The lower neck link of a toy robot turns in the torso and lets the head tip sideways. It is two identical halves meeting on the mid-plane across the robot; design the half (200,000 a year).

Datum: the tipping axis, heights from there.
- Torso: collar bore 28.4, top at −12. Below it the bore opens into a space from −21.6 to about −19, free to radius 20. A rubber ring, 25.5 × 1.5, sits at −15.5. Behind, beyond radius 16.8, stop faces lie 3.8 off the turning axis when turned 45° either way.
- Head fork: cheeks 6.25 from the mid-plane; 8 mm trunnions reach in to 2.3, each with an 8 × 1.5 friction ring. Between the cheeks the fork is free to radius 13.2; beyond that, stop lands stand 8.85 either side from +9.8 up, under a roof at +15.5. Tipping ends at 20°.

Seven 0.8 mm wires pass from torso to head. The head may be pulled with 67 N.

Two identical halves need one mould, and splitting the link opens up the wire passage. Each half is ABS with walls of about 2 mm.

The foot has a radius of 14 in the 14.2 bore. Below it, a flange of 16.5 radius and 2.4 thick is trapped under the torso's top. Pulled straight up with 67 N, it shears at 67 / (2π × 14.2 × 2.4) = 0.3 MPa. A groove 1.25 deep from the bore squeezes the ring by about a sixth. A lug 7.6 wide meets the stop faces flat; only the rear one works.

The blade is 12 thick over both halves, 0.25 clear of each cheek. A recess of 10.4 round each trunnion squeezes its ring from 1.5 to 1.2. The top narrows with flanks sloped at 20°, so they land flat on the fork's stops.

Each half has one screw hole and, opposite, one boss, so the pair screws together from both sides.

The part in FreeCAD (millimetres):

```python
"""Neck blade: X across the robot, Y up from the tipping axis, Z out from the mid-plane.
LEAN_Z (the tipping axis), COLLAR_TOP, FLANGE_TOP, RING_Z and BLADE_ROOT are heights above the robot's floor."""

import FreeCAD as App
import Part
from FreeCAD import Vector
from math import acos, cos, radians, sin, tan

WALL, THIN, RIB = 2.0, 1.6, 1.4
RIB_DRAFT = 0.6
WINDOW_DRAFT = 3
PILOT_D = 1.84
CLEAR_D = 2.7
BOSS_D = 4.6
WELL_D = 5.0
TUBE_D = WELL_D + 2 * RIB
SQUEEZED = 1.2
LEAN_Z = 175.5
LEAN_RANGE = 20
COLLAR_BORE = 14.2
COLLAR_TOP = 163.5
FOOT_R, FLANGE_R, FLANGE_TOP, FLANGE_THICK, RING_Z = 14, 16.5, 156.4, 2.4, 160
NECK_GLAND = 1.25
BLADE_ROOT = RING_Z + 1.2  # the blade's corners end above the ring's groove
LUG_R = 19.5
LUG_HALF = 3.8
BLADE_R, BLADE_HALF, HORN_TOP = 12.8, 6, 14.5
BLADE_SCREW, TRUNNION_D, GLAND_DEEP, HORN_FACE = (7.6, -5), 8, 1.7, 8.8
CREASE_R = 0.001  # radius in the creases between the blade's disc and its horn, at the mid-plane


def lean(height, draft=RIB_DRAFT):
    """How far a drafted wall moves over that height."""
    return height * tan(radians(draft))


def stand(r, at, tip, root, draft=RIB_DRAFT):
    """A round boss that has this radius at its tip and thickens toward its root, above it."""
    return Part.makeCone(r, r + lean(root - tip, draft), root - tip, Vector(at[0], at[1], tip))


def slot(a, b, r, z):
    """Outline of a slot along X between the centres a and b."""
    (x0, y), x1 = a, b[0]
    return Part.Wire([
        Part.LineSegment(Vector(x0, y - r, z), Vector(x1, y - r, z)).toShape(),
        Part.Arc(Vector(x1, y - r, z), Vector(x1 + r, y, z), Vector(x1, y + r, z)).toShape(),
        Part.LineSegment(Vector(x1, y + r, z), Vector(x0, y + r, z)).toShape(),
        Part.Arc(Vector(x0, y + r, z), Vector(x0 - r, y, z), Vector(x0, y - r, z)).toShape(),
    ])


def turned(*corners):
    """The upper half of a profile of (radius, height) turned about Y."""
    points = [Vector(r, y, 0) for r, y in corners]
    face = Part.Face(Part.makePolygon(points + points[:1]))
    return face.revolve(Vector(0, 0, 0), Vector(0, -1, 0), 180)


def foot():
    """The foot that turns in the collar: ring groove, then the flange under the torso's top."""
    top, ring, flange = COLLAR_TOP - 0.3 - LEAN_Z, RING_Z - LEAN_Z, FLANGE_TOP - LEAN_Z
    groove, low = COLLAR_BORE - NECK_GLAND, flange - FLANGE_THICK
    return turned((0, top + 0.5), (FOOT_R, top), (FOOT_R, ring + 1.05), (groove, ring + 0.95), (groove, ring - 0.95), (FOOT_R, ring - 1.05), (FOOT_R, flange + 0.1),
                  (FLANGE_R, flange), (FLANGE_R, low + 0.1), (groove - THIN, low - 0.1), (0, low - 0.1))


def blade_outline(inset, z, draft):
    """The blade's outline at height z, where the draft has moved its walls inward."""
    shift = lean(z, draft)
    tilt = radians(LEAN_RANGE)
    r, flank = BLADE_R - inset, HORN_FACE - 1.15 * inset
    low, high = BLADE_ROOT - LEAN_Z + shift, HORN_TOP + inset / 4 - shift

    # the crease's arc touches both the disc and the horn's flank
    turn = tilt + acos((flank + CREASE_R) / (r + CREASE_R))
    cx, cy = (r + CREASE_R) * cos(turn), (r + CREASE_R) * sin(turn)

    def crease(angle):
        return cx - (CREASE_R + shift) * cos(angle), cy - (CREASE_R + shift) * sin(angle)

    r -= shift
    corner = (r, low)
    side = (r, 0)
    bend = (r * cos(turn / 2), r * sin(turn / 2))
    a, b, c = crease(turn), crease((turn + tilt) / 2), crease(tilt)
    tip = ((flank - shift - high * sin(tilt)) / cos(tilt), high)

    def right(p):
        return Vector(p[0], p[1], z)

    def left(p):
        return Vector(-p[0], p[1], z)

    # the horn leads the wires, and its flanks are the lean stops
    return Part.Wire([
        Part.LineSegment(right(corner), right(side)).toShape(),
        Part.Arc(right(side), right(bend), right(a)).toShape(),
        Part.Arc(right(a), right(b), right(c)).toShape(),
        Part.LineSegment(right(c), right(tip)).toShape(),
        Part.LineSegment(right(tip), left(tip)).toShape(),
        Part.LineSegment(left(tip), left(c)).toShape(),
        Part.Arc(left(c), left(b), left(a)).toShape(),
        Part.Arc(left(a), left(bend), left(side)).toShape(),
        Part.LineSegment(left(side), left(corner)).toShape(),
        Part.LineSegment(left(corner), right(corner)).toShape(),
    ])


def blade(inset, height, draft):
    return Part.makeLoft([blade_outline(inset, 0, draft), blade_outline(inset, height, draft)], True, True)


def neck_blade_skin():
    low = FLANGE_TOP - FLANGE_THICK - LEAN_Z
    plate = blade(0, BLADE_HALF, 1)
    plate = plate.makeFillet(1.2, [e for e in plate.Edges if e.CenterOfMass.z > BLADE_HALF - 0.01])
    wide = FLANGE_THICK - 0.3
    lug = Part.makeBox(2 * LUG_HALF, wide, LUG_R - FLANGE_R + 1.5,
                       Vector(-LUG_HALF, low + FLANGE_THICK / 2 - wide / 2, FLANGE_R - 1.5))  # turn stop lug
    skin = foot().fuse(plate).fuse(lug).removeSplitter()

    skin = skin.cut(stand(WELL_D / 2, BLADE_SCREW, BLADE_HALF - 2.3, BLADE_HALF))
    gland = TRUNNION_D / 2 + SQUEEZED
    skin = skin.cut(Part.makeCylinder(gland, GLAND_DEEP, Vector(0, 0, BLADE_HALF - GLAND_DEEP)))  # gland for the friction ring
    return skin.cut(Part.makeCone(gland, gland + 0.3, 0.3, Vector(0, 0, BLADE_HALF - 0.3)))


def make_neck_blade():
    """Half of the neck's lower link; two of them face each other."""
    x, y = BLADE_SCREW
    top, bore, joint = COLLAR_TOP - LEAN_Z - 1.8, COLLAR_BORE - NECK_GLAND - THIN, BLADE_HALF - 2.3 - THIN

    room = turned((0, top + 0.5), (bore, top), (bore, top - 12), (0, top - 12))
    room = room.fuse(blade(WALL, BLADE_HALF - WALL, WINDOW_DRAFT)).removeSplitter()
    tube_r = (TUBE_D - 0.6) / 2
    tube = Part.makeLoft([slot((x, y), (x + 3, y), tube_r, joint),
                          slot((x, y), (x + 3, y), tube_r + lean(BLADE_HALF - joint), BLADE_HALF)], True, True)
    room = room.cut(tube)
    room = room.cut(stand(TRUNNION_D / 2 + SQUEEZED + THIN, (0, 0), joint + 0.2, BLADE_HALF))

    half = neck_blade_skin().cut(room)
    half = half.fuse(stand(BOSS_D / 2, (-x, y), -joint, BLADE_HALF - 1)).removeSplitter()

    # Cored pilot for a tapping screw, with a lead-in
    mouth, deep = Vector(-x, y, -joint), BLADE_HALF - 1 + joint
    half = half.cut(Part.makeCone(PILOT_D / 2, PILOT_D / 2 - lean(deep), deep, mouth))
    half = half.cut(Part.makeCone(PILOT_D / 2 + 0.4, PILOT_D / 2 - 0.1, 0.5, mouth))

    half = half.cut(Part.makeCylinder(CLEAR_D / 2, BLADE_HALF - joint, Vector(x, y, joint)))
    half = half.cut(Part.makeCylinder(TRUNNION_D / 2 + 0.07, BLADE_HALF - joint, Vector(0, 0, joint)))
    return half.removeSplitter()


result = make_neck_blade()
Part.show(result)
```
